This arm of a small rocket lander joins the hub to a foot and carries a thruster on its side. Measured outwards from the vehicle's vertical axis, it enters a socket of 25.2 mm bore that runs from 20 to 100 mm and has an upright M5 screw at 60. A brace's fork, 25.4 mm between its cheeks, is pinned to it by a level M5 screw at 410. Two upright M5 screws at 795 and 840 hold the foot plate. A plastic plug closes the outer end, and its 3 mm head reaches 865. The thruster's bracket, on the left as seen from the hub, is 52 mm long, centred on 445, with two M5 screws 36 mm apart, and must lean 3° about the arm's axis, its top towards the arm. A landing puts 490 N upwards on the foot at 860, a tether may pull down with 530 N at 750, and the thruster adds 94 N. Two are needed a year. The shop can't restore the temper of welded parts.

The worst bending is at the brace's pin: 490 N × 450 mm = 220 N·m. The socket and fork fix the outside at 25 mm. With a 3 mm wall the stress is 217 MPa, and 6061-T6 yields at 275. A 2 mm wall would reach 288 and bend. The tether gives less, 530 × 340 = 180 N·m.

I keep the tube unwelded and join everything through 5.2 mm cross holes. The holes near the pin are level to within 3°, close to the neutral axis, so they cost almost no bending strength.

The tube is sawn to 837 mm. A flat 54 mm long and 0.7 mm deep is milled on one side, so the bracket seats on a face and not on a line. The lean is built into the drilling: the bracket's holes are square to the flat, and all the others are turned back by 3°. The arm then sits turned in its socket, with its screws upright, and the bracket needs no wedge.

The model, in CadQuery:

```python
"""X arm."""

import cadquery as cq

FOOT_SCREW_R = (795, 840)
ARM_D = 25
ARM_TIP = 865
ARM_WALL, ARM_ROOT, ARM_HOLE, ARM_FLAT, ARM_FLAT_L = 3, 25, 5.2, 0.7, 54  # the flat seats the thruster's bracket
END_PLUG_HEAD = 3
ARM_SCREW_R = 60
BRACE_FOOT_R = 410
THRUSTER_R = 445
CANT = 3  # the thruster's lean about the arm, for spin; the arms on either side lean theirs the other way
BRACKET_SCREWS = 36
BRACKET_Y = ARM_D / 2 - ARM_FLAT


def bores(plane, radii):
    return (
        cq.Workplane(plane)
        .pushPoints([(r, 0) for r in radii])
        .circle(ARM_HOLE / 2)
        .extrude(ARM_D, both=True)
    )


def arm_holes(cant):
    """For the bracket, for the brace's fork, and upright for hub and foot."""
    bracket = bores("XZ", [THRUSTER_R + side * BRACKET_SCREWS / 2 for side in (-1, 1)])
    brace = bores("XZ", [BRACE_FOOT_R]).rotate((0, 0, 0), (1, 0, 0), -cant)
    upright = bores("XY", [ARM_SCREW_R, *FOOT_SCREW_R]).rotate((0, 0, 0), (1, 0, 0), -cant)
    return bracket.union(brace).union(upright)


arm = (
    cq.Workplane("YZ", origin=(ARM_ROOT, 0, 0))
    .circle(ARM_D / 2)
    .circle(ARM_D / 2 - ARM_WALL)
    .extrude(ARM_TIP - END_PLUG_HEAD - ARM_ROOT)
)
flat = cq.Workplane("XY", origin=(THRUSTER_R, BRACKET_Y, 0)).box(
    ARM_FLAT_L, ARM_WALL, ARM_D, centered=(True, False, True)
)

result = arm.cut(flat).cut(arm_holes(CANT))
```
